A charging lead leaves the lower end of a wall-mounted control box through a round hole. The part wanted here seals the lead in that hole; a separate clamp inside the box takes all the pull.

- Lead: smooth round jacket, 15 mm across, through the middle of the hole.
- Hole: 19 mm across, in a plastic wall 3 mm thick. The wall leans 3.7° from square to the lead.
- Room inside the box: 4.7 mm from the wall's inner face to the clamp.
- Fitted by hand from outside, before the lead is threaded through.
- Stays in the wall when the lead is pushed or pulled through it.
- Rain and splashes to IP54, outdoors, -25 to +50 °C.
- 30,000 a year.

Between jacket and hole there is a ring (19 - 15) / 2 = 2 mm wide. I fill it with a rubber waist 2.5 mm thick, 20 mm across outside with a 15 mm bore. The hole squeezes it by a fifth and closes it on the jacket, so one piece seals both faces.

EPDM stands up to weather, and it is soft enough to follow a wall that leans a little. It is pressed between two side cores that form the waist.

The waist is 3 mm long, like the wall. A lip 23 mm across on either side overlaps the hole by 2 mm all round and keeps the grommet in place while the lead is threaded.

The inner lip has to pass the hole first. Its end tapers to 18 mm, so it starts into the 19 mm hole by itself and folds as it is pushed through. It stands 3 mm into the box, clear of the clamp.

The model, in FreeCAD:

```python
"""Lead grommet."""

import FreeCAD as App
import Part
from FreeCAD import Vector

WALL = 3
LEAD_D = 15
GROMMET_WALL = 2
GROMMET_LIP = 2


def turned(*profile):
    """A round body from (diameter, z) corners."""
    points = [Vector(d / 2, 0, z) for d, z in profile]
    face = Part.Face(Part.makePolygon(points + points[:1]))
    return face.revolve(Vector(0, 0, 0), Vector(0, 0, 1), 360)


cable = LEAD_D

hole, half = cable + 2 * GROMMET_WALL, WALL / 2
waist, lip = hole + 1, hole + 2 * GROMMET_LIP

result = turned((cable, -half - 3), (hole - 1, -half - 3), (lip, -half - 1.5), (lip, -half), (waist, -half),
                (waist, half), (lip, half), (lip, half + 1.8), (cable, half + 1.8))
Part.show(result)
```
